- Job: one of four supports that hold a circuit board above the metal deck of a small classroom robot.
- Below: 1.5 mm deck with a 3.2 mm hole. The deck's flat ends 3.07 mm outboard of the hole's centre, where a bend begins.
- Above: 1.6 mm board with a 3.2 mm hole.
- Both are held by M3 x 6 screws, which pupils undo and refit many times.
- Between deck and board: screw ends 4.5 mm high, solder tails 1.4 mm long, and a 2.4 mm cord and several 1.3 mm leads that cross each other. Allow 20 to 30 mm.
- Load: a thumb pushing wires into the board, about 50 N over the four.
- Indoors. 8,000 a year.

Repeated refitting rules out threads in plastic, so I turn the post from 6061-T6. Quarter-inch bar, 6.35 mm, needs no work on its outside. Its radius is 3.18 mm, just more than the flat of the deck allows, but a 0.3 mm chamfer brings the seat in to 2.88 mm and keeps it off the bend.

A length of 25.4 mm leaves about 19.5 mm between the screw ends and the solder tails for the cord and leads.

Each end is drilled 9.5 mm deep and tapped M3 for 7 mm. The screws enter by about 4.5 mm, so they never reach the end of the thread. Nearly 5 mm of solid metal remains between the two holes. The load is trivial: 12.5 N on about 25 mm² is 0.5 MPa. Both ends are alike, so the post can't be fitted upside down.

CAD program (OpenSCAD, mm):

```openscad
// Post.

$fn = 96;
eps = 0.01;

THREAD = 3;
TAP_DRILL = 2.5;
POST_D = 6.35;
POST_L = 25.4;
POST_CHAMFER = 0.3;
POST_THREAD = 7;
POST_DRILLED = 9.5;

point = TAP_DRILL / 2 / tan(59);

module blank() {
    rotate_extrude()
        polygon([
            [0, 0],
            [POST_D / 2 - POST_CHAMFER, 0],
            [POST_D / 2, POST_CHAMFER],
            [POST_D / 2, POST_L - POST_CHAMFER],
            [POST_D / 2 - POST_CHAMFER, POST_L],
            [0, POST_L]
        ]);
}

module tapped_hole() {
    rotate_extrude()
        polygon([
            [0, -eps],
            [THREAD / 2, -eps],
            [THREAD / 2, POST_THREAD],
            [TAP_DRILL / 2, POST_THREAD],
            [TAP_DRILL / 2, POST_DRILLED],
            [0, POST_DRILLED + point]
        ]);
}

difference() {
    blank();
    tapped_hole();
    translate([0, 0, POST_L])
        mirror([0, 0, 1])
            tapped_hole();
}
```
